- Job: joins a soft hose to a male Luer lock and carries liquid or air between them. Fingers hold it while either is fitted.
- Datum: the Luer mouth, with the axis running inwards.
- Male Luer (ISO 80369-7): socket mouth 4.270 to 4.315 mm, 6% taper, 7.5 to 10.5 mm deep. Two-start right-hand lock, 5 mm lead, 7.73 to 7.83 mm across. Nothing else over 6.73 mm across for the first 5.5 mm.
- Hose: 4.76 mm bore, soft, coaxial at the far end, held without a clamp.
- Loads: 3.3 bar; 35 N and 0.15 N·m on the lock; 70 N pushing the hose on, 100 N tearing it off.
- Passage at least 2.9 mm, without shoulders.
- See-through; -40 °C storage, steam at 121 °C, ethanol wipes.
- Room: 12 mm circle, 27 mm long.
- The maker needs a wall of about 1 mm at the barb's tip, so that it fills.
- 250,000 a year.

Clear, tough in the cold and able to stand 121 °C steam: that points to polycarbonate, injection moulded at this volume. Steam and ethanol are for disconnected parts only.

- **Hose end:** one cone rises from 4.8 to 7.1 mm, so an unsplit bush can form it without a seam along the seal. The 0.65 mm step behind it holds the hose on a 5.8 mm stem. At 100 N the stem sees about 6.4 MPa.
- **Passage:** the 8.4 mm deep socket runs on into a drafted bore. It narrows to 3.2 mm just inside the tip, to keep the wall there near 1 mm.
- **Lock:** two ridges are trimmed to a 1.2 mm collar and centred on the mould's parting, so the halves draw off sideways.
- **Grip:** six lobes, 10.8 mm across, take the torque. Their 40° flanks free the tool. One lobe is 0.2 mm lower to hide the gate's scar.

The tip's rim thins to an end face about 0.2 mm wide between its rounded edges and fills last, so it needs a vent. The barb's crest is 1.7 mm thick and the grip 2.6 mm, against 1.1 mm in the stem, so both may sink or hold voids: look for these in the first mouldings.

CAD program (build123d, mm):

```python
"""Body. Z runs from the barb's tip at 0 to the Luer mouth, the brief's datum, at 23.8. The grip's flats face +X and -X."""

from math import radians, tan
from build123d import *

length = 23.8
face_draft = 1.5  # of the barb's back, the grip's faces and the collar's underside
tip_d = 4.8
tip_round = 0.3
barb_d = 7.1
barb_length = 6.4
step_fillet = 0.15
stem_d = 5.8
flare_z = 11.6
flare_angle = 9
flare_blend = 5
flare_fillet = 0.5
grip_z = 14.8
grip_thickness = 2.6
grip_d = 10.8
grip_root_d = 9.5
grip_flats = 9.2
grip_twist = -4  # degrees a mm, left-handed
grip_round = 0.25
lobes = 6
lobe_width = 1.3
lobe_flank = 40
lobe_round = 0.4
gate_relief = 0.2  # the gated lobe is lower, so that the scar lies inside the grip's circle
barrel_d = 6.1
barrel_fillet = 0.25  # at the grip and at the collar
collar_d = 6.7
collar_length = 1.2
thread_d = 7.78
thread_starts = 2
thread_pitch = 2.5
thread_base = 1.2
thread_sweep = 240  # degrees of each start, before it is trimmed to the collar
loaded_flank = 27.5
free_flank = 15
socket_d = 4.28
socket_taper = 0.06
socket_depth = 8.4
entry_round = 0.5  # lead-in, the largest that the standard allows
bore_draft = 0.5
outlet_d = 3.8
outlet_round = 0.1
neck_d = 3.2  # the tip's wall must be about 1 mm to fill
neck_z = 0.6
neck_blend = 1


def slope(angle):
    return tan(radians(angle))


grip_top = grip_z + grip_thickness
grip_middle = grip_z + grip_thickness / 2
collar_z = length - collar_length
socket_z = length - socket_depth
socket_end_d = socket_d - socket_taper * socket_depth
bore_d = socket_end_d - 2 * (socket_z - barb_length) * slope(bore_draft)
thread_lead = thread_starts * thread_pitch


def grip_waste():
    """All that lies outside the grip's two flats and six slanting lobes."""
    apex, depth = lobe_width / 2 / slope(lobe_flank), grip_d - grip_root_d
    foot = (apex + depth) * slope(lobe_flank)
    with BuildSketch() as relief:
        Rectangle(2 * foot, grip_d, align=(Align.CENTER, Align.MIN))
        Circle(grip_d / 2 - gate_relief, mode=Mode.SUBTRACT)
    with BuildSketch() as star:
        Circle(grip_root_d / 2)
        Rectangle(grip_flats, grip_d, mode=Mode.INTERSECT)
        with PolarLocations(grip_d / 2, lobes, start_angle=90):
            Polygon((apex, 0), (-depth, foot), (-depth, -foot), align=None)
        Circle(grip_d / 2, mode=Mode.INTERSECT)
        add(relief.sketch, mode=Mode.SUBTRACT)
        fillet(star.vertices(), lobe_round)
    start, run = Plane.XY.offset(grip_middle - grip_thickness), 2 * grip_thickness
    with BuildSketch(start) as waste:
        Circle(grip_d)
        add(star.sketch, rotation=-grip_twist * run / 2, mode=Mode.SUBTRACT)
    return Solid.extrude_linear_with_rotation(waste.sketch.face(), start.origin, (0, 0, run), grip_twist * run)


def thread_ridge():
    """One start of the lock thread, centred on +X: a right-hand helix that runs out at both faces of the collar."""
    root, height, sunk = collar_d / 2, (thread_d - collar_d) / 2, 0.1
    front, back = slope(loaded_flank), slope(free_flank)
    rise = thread_lead * thread_sweep / 360
    start_z = collar_z - rise / 2
    with BuildPart() as ridge:
        with BuildLine() as path:
            Helix(thread_lead, rise, root, center=(0, 0, start_z))
        with BuildSketch(Plane.XZ), Locations((root, start_z)):
            Polygon((-sunk, -sunk * front), (height, height * front),
                    (height, thread_base - height * back), (-sunk, thread_base + sunk * back), align=None)
        sweep(path=path.line, is_frenet=True)
        # Both ends are chamfered at the loaded flank's angle
        with BuildSketch(Plane.XZ):
            Polygon((0, collar_z), (root, collar_z), (root + collar_length / 2 / front, collar_z + collar_length / 2),
                    (root, length), (0, length), align=None)
        revolve(axis=Axis.Z, mode=Mode.INTERSECT)
    return ridge.part.rotate(Axis.Z, -thread_sweep / 2)


flare_r = stem_d / 2 + (grip_z - flare_z) * slope(flare_angle)
rim_r = grip_d / 2 + 0.5  # the flange, before its lobes are cut
outline = [  # radius, height and corner radius, up the outside and back through the passage
    (outlet_d / 2, 0, outlet_round),
    (tip_d / 2, 0, tip_round),
    (barb_d / 2, barb_length, 0),
    (stem_d / 2, barb_length + (barb_d - stem_d) / 2 * slope(face_draft), step_fillet),
    (stem_d / 2, flare_z, flare_blend),
    (flare_r, grip_z, flare_fillet),
    (rim_r, grip_z + (rim_r - flare_r) * slope(face_draft), 0),
    (rim_r, grip_top - (rim_r - barrel_d / 2) * slope(face_draft), 0),
    (barrel_d / 2, grip_top, barrel_fillet),
    (barrel_d / 2, collar_z - (collar_d - barrel_d) / 2 * slope(face_draft), barrel_fillet),
    (collar_d / 2, collar_z, 0),
    (collar_d / 2, length, 0),
    (socket_d / 2, length, entry_round),
    (socket_end_d / 2, socket_z, 0),
    (bore_d / 2, barb_length, 0),
    (neck_d / 2, neck_z, neck_blend),
]
waste, ridge = grip_waste(), thread_ridge()
with BuildPart() as body:
    # Barb, stem, flange, Luer barrel and collar round the passage
    with BuildSketch(Plane.XZ) as section:
        Polygon([(r, z) for r, z, _ in outline], align=None)
        for r, z, radius in outline:
            if radius:
                fillet(section.vertices().sort_by_distance((r, z, 0))[0], radius)
    revolve(axis=Axis.Z)

    # Grip lobes, rounded at both faces
    add(waste, mode=Mode.SUBTRACT)
    grip_faces = body.faces().filter_by(GeomType.CONE).filter_by(lambda face: face.bounding_box().size.Y > grip_root_d)
    fillet([edge for face in grip_faces for edge in face.outer_wire().edges()], grip_round)

    # Lock thread, at its full height on the mould's parting so that the halves draw off sideways
    with PolarLocations(0, thread_starts, start_angle=90):
        add(ridge)

result = body.part
```
